This part raises a switch's handle bar above its hub and carries the turning force between them. Datum: the pivot axis and the part's underside, with x toward the handle's long end.

Two M5 bolts at (0, ±11) go down into the hub. Each is 15.5 mm long with its head, stands on a 1.6 mm washer, and must go in from the side after the bar is on. The bar is 42 mm wide. Its underside is at z 23.5 beyond x 4, and at z 28.5 beyond x -13 on the other side.

An upright padlock plate stands at x -22; stay inside it. An 8 mm shackle comes through that plate at y 9, z 12.25 and needs to run on under the bar.

The bar is pulled sideways with up to 150 N at x 135. Indoor use, dry; 3,000 a year.

A U-shaped channel holds the bar on two legs and leaves both sides open for a spanner. It is 3 mm S355, laser-cut, bent, and zinc plated once the bar is welded on.

The legs' centres are 35 mm apart, which puts the left one 3 mm inside the padlock plate. They are 42 mm wide, like the bar. The pull loads the right leg most, with 20,250 / 35 + 75 = 654 N, but along its width, where it is stiff.

The bar's stepped underside sets the leg heights at 23.5 and 28.5 mm. A bolt on its washer reaches 20.1 mm, so it can be slid in under the bar and dropped into its hole.

The left leg has a 12 mm hole at y 9, which gives the shackle 2 mm all round; the right leg has one at y -9. Both start only 0.25 mm above the bend and would be pulled out of round by bending, so they are drilled afterwards.

CAD program (OpenSCAD, mm):

```openscad
// Channel.

$fn = 96;
eps = 0.01;

SHEET = 1.5;
PLATE = 2;
LEVER = 3;
PLAY = 0.25;
M5_HOLE = 5.5;
MID = 160;
HEIGHT = 278;
HIGH = MID + HEIGHT / 2;
TOP = HIGH + SHEET;
HUB_T = 5;
HUB_BOLT = 11;
HUB_BOLTS = [[0, -HUB_BOLT], [0, HUB_BOLT]];
HUB_TOP = TOP + PLAY + HUB_T;
CHANNEL_X = 17.5;
CHANNEL_W = 42;
CHANNEL_H = 23.5;
JOGGLE = 5;
SHACKLE_Y = 9;
SHACKLE_Z = 320;
LEG_HOLE = 12;
LEG_HOLE_Z = SHACKLE_Z - HUB_TOP - PLATE;

// Upright block from bottom to top, with its two lower corners rounded.
module trough(half_width, bottom, top, r) {
    hull() {
        for (side = [1, -1])
            translate([side * (half_width - r), bottom + r])
                circle(r);
        translate([-half_width, top - 1])
            square([2 * half_width, 1]);
    }
}

// Bent sheet seen on edge; the inside radius is one thickness.
module section(t) {
    high = CHANNEL_H + JOGGLE;
    difference() {
        trough(CHANNEL_X + t / 2, 0, high, 2 * t);
        trough(CHANNEL_X - t / 2, t, high + eps, t);
        // The right leg is lower by the joggle
        translate([0, CHANNEL_H])
            square([CHANNEL_X + t, JOGGLE + eps]);
    }
}

drilled = true;

difference() {
    rotate([90, 0, 0])
        linear_extrude(CHANNEL_W, center = true)
            section(LEVER);

    for (p = HUB_BOLTS)
        translate([p[0], p[1], -eps])
            cylinder(d = M5_HOLE, h = LEVER + 2 * eps);

    for (side = drilled ? [1, -1] : [])
        translate([0, -side * SHACKLE_Y, LEG_HOLE_Z])
            rotate([0, side * 90, 0])
                cylinder(d = LEG_HOLE, h = 30);
}
```
